We need the trigger of a drop-out fuse: a small catch that the link's tail holds shut, and that lets the fuse fold when the link melts.

It turns on a 6 mm pin in a toggle's slot, 19 mm wide. From the pin, x runs the way the tube's mouth faces and z towards the tube, in mm.
- Tooth to be held: 17.5 wide, upper face z 14, tip x -3.5. It pushes up with 70 N.
- Tail: a bare 5 mm copper rope. It leaves the tube's 13 mm bore at x -7, z 34, passes round the catch and runs down to a clamp edge near x 8, z -11. It must not slip off sideways, yet must fly free once spent.
- Torsion spring on the pin: 12.6 across, 14.4 long, 450 Nmm towards release.

Steady pull in the tail stays under 44 N. Released, the catch turns 75° and strikes the toggle. Outdoors, -30 to +70 °C, 3,000 a year.

Leverage keeps the link's load low. Two noses overlap the tooth by 3 mm, on average only 5 mm to the side of the pin, while the tail acts at about 26 mm. The tail then carries (70 × 5 + 450) / 26 = 31 N before friction, under the 44 N limit.

The catch is a channel of 1.5 mm stainless sheet, laser cut and slide formed. It is 18 mm wide, 0.5 mm a side inside the slot, and the 15 mm between its ears holds the spring. The ears turn on the pin with 6.3 mm holes.

The tail would chafe on a cut edge, so both ends of the web curve down as tongues of 12.5 mm radius, 2.5 times the tail's diameter. An 8.5 mm slot at one end, and the ears' raised rims at the other, keep the tail central. Nothing closes over it, so a spent tail flies off outwards.

The model, in CadQuery:

```python
"""Flipper."""

from math import asin, atan2, cos, degrees, hypot, radians, sin, sqrt
import cadquery as cq

SIDES = (-1, 1)


def polar(r, angle, start=(0, 0)):
    return (start[0] + r * cos(radians(angle)), start[1] + r * sin(radians(angle)))


def turned(point, angle):
    """A point of a frame that is turned by angle."""
    return polar(point[1], angle + 90, polar(point[0], angle))


def bearing(point):
    return degrees(atan2(point[1], point[0]))


AXIS_Z = 620  # height of the tube's axis in the whole fuse, as HINGE_Z is the pin's
FERRULE_D = 30
TAIL_D = 5
HINGE_Z = 586
TUBE_Z = AXIS_Z - HINGE_Z
PIN_D = 6
PAD_Z = TUBE_Z - FERRULE_D / 2
TOOTH_Z = 14
TOOTH_TIP = -3.5
CATCH = 3
FLIPPER_W, FLIPPER_T, FLIPPER_ANGLE, FLIPPER_H = 18, 1.5, -35, 28
FLIPPER_TIP, FLIPPER_HEEL, EAR_R, RIM_H = -24, 12, 6.5, 4
TONGUE_R, TONGUE_LEG = 2.5 * TAIL_D, 2  # the web's ends curve down between the ears as a saddle for the tail
TIP_TONGUE, HEEL_TONGUE = (-16, 40, 5.5), (-10, -75, 9.5)  # root, angle, width
EAR_HEEL = turned((FLIPPER_HEEL, FLIPPER_H - RIM_H), FLIPPER_ANGLE)
EAR_ANGLE = bearing(EAR_HEEL) + degrees(asin(EAR_R / hypot(*EAR_HEEL)))


def side_plane(origin, angle):
    """A plane across the product whose normal points at angle in the side view."""
    return cq.Plane(
        origin=(origin[0], 0, origin[1]),
        xDir=(0, 1, 0),
        normal=(cos(radians(angle)), 0, sin(radians(angle))),
    )


WEB = side_plane((0, 0), FLIPPER_ANGLE)
EAR_Y = (FLIPPER_W - FLIPPER_T) / 2


def arch(width, height, r):
    """A long block with two rounded upper edges."""
    return (
        cq.Workplane(WEB)
        .moveTo(-width / 2, -EAR_R - 1)
        .vLineTo(height - r)
        .tangentArcPoint((r, r))
        .hLineTo(width / 2 - r)
        .tangentArcPoint((r, -r))
        .vLineTo(-EAR_R - 1)
        .close()
        .extrude(2 * FLIPPER_H, both=True)
    )


def flipper_channel():
    nose, throat, root, low = TOOTH_TIP - CATCH, TOOTH_TIP + 1.5, HEEL_TONGUE[0], FLIPPER_H - RIM_H
    tip_root, _, tip_width = TIP_TONGUE
    strip = arch(FLIPPER_W, FLIPPER_H, 2 * FLIPPER_T).cut(
        arch(FLIPPER_W - 2 * FLIPPER_T, FLIPPER_H - FLIPPER_T, FLIPPER_T)
    )
    # ears, whose noses catch on the ferrule's tooth nearly over the pin, which spares the link
    outline = [
        EAR_HEEL,
        *[turned(p, FLIPPER_ANGLE) for p in [(root, low), (root, FLIPPER_H), (FLIPPER_TIP, FLIPPER_H), (FLIPPER_TIP, low)]],
        (TOOTH_TIP, PAD_Z + 3),
        (nose, TOOTH_Z + 3),
        (nose, TOOTH_Z),
        (throat, TOOTH_Z),
    ]
    side = (
        cq.Workplane("XZ")
        .moveTo(throat, sqrt(EAR_R**2 - throat**2))
        .threePointArc((-EAR_R, 0), polar(EAR_R, EAR_ANGLE - 90))
        .polyline(outline, includeCurrent=True)
        .close()
        .extrude(FLIPPER_W, both=True)
    )
    pin_hole = cq.Workplane("XZ").circle(PIN_D / 2 + 0.15).extrude(FLIPPER_W, both=True)
    bend_relief = (
        cq.Workplane("XZ")
        .moveTo(*turned((root + FLIPPER_T / 2, low), FLIPPER_ANGLE))
        .circle(FLIPPER_T / 2)
        .extrude(FLIPPER_W, both=True)
    )
    channel = strip.intersect(side.cut(pin_hole).cut(bend_relief))
    # The tip tongue's slot keeps the tail in the middle of the tube's mouth
    slot_plane = side_plane(turned((tip_root, FLIPPER_H), FLIPPER_ANGLE), FLIPPER_ANGLE + 90)
    slot_length = tip_root - FLIPPER_TIP
    slot = (
        cq.Workplane(slot_plane)
        .moveTo(0, slot_length / 2)
        .rect(tip_width + 2 * FLIPPER_T, slot_length)
        .extrude(-FLIPPER_T)
    )
    slot_ends = (
        cq.Workplane(slot_plane)
        .pushPoints([(s * (tip_width + FLIPPER_T) / 2, 0) for s in SIDES])
        .circle(FLIPPER_T / 2)
        .extrude(-FLIPPER_T)
    )
    return channel.cut(slot).cut(slot_ends)


def flipper_rim(y):
    """The upper edge of an ear, which keeps the tail on the heel's tongue."""
    start = HEEL_TONGUE[0] + FLIPPER_T
    return (
        cq.Workplane("XY")
        .box(FLIPPER_HEEL - start, FLIPPER_T, RIM_H, centered=(False, True, False))
        .edges("|Y and >Z")
        .fillet(FLIPPER_T)
        .translate((start, y, FLIPPER_H - RIM_H))
        .rotate((0, 0, 0), (0, 1, 0), -FLIPPER_ANGLE)
    )


def tongue_centre(root):
    return turned((root, FLIPPER_H - TONGUE_R), FLIPPER_ANGLE)


def tongue(root, angle, width):
    centre = tongue_centre(root)
    start = FLIPPER_ANGLE + 90
    middle, end = start + angle / 2, start + angle
    leg = TONGUE_LEG if angle > 0 else -TONGUE_LEG
    outer, inner = TONGUE_R, TONGUE_R - FLIPPER_T
    return (
        cq.Workplane("XZ")
        .moveTo(*polar(outer, start, centre))
        .threePointArc(polar(outer, middle, centre), polar(outer, end, centre))
        .lineTo(*polar(leg, end + 90, polar(outer, end, centre)))
        .lineTo(*polar(leg, end + 90, polar(inner, end, centre)))
        .lineTo(*polar(inner, end, centre))
        .threePointArc(polar(inner, middle, centre), polar(inner, start, centre))
        .close()
        .extrude(width / 2, both=True)
    )


flipper = flipper_channel()
for s in SIDES:
    flipper = flipper.union(flipper_rim(s * EAR_Y))
for root, angle, width in (TIP_TONGUE, HEEL_TONGUE):
    flipper = flipper.union(tongue(root, angle, width))

result = flipper
```
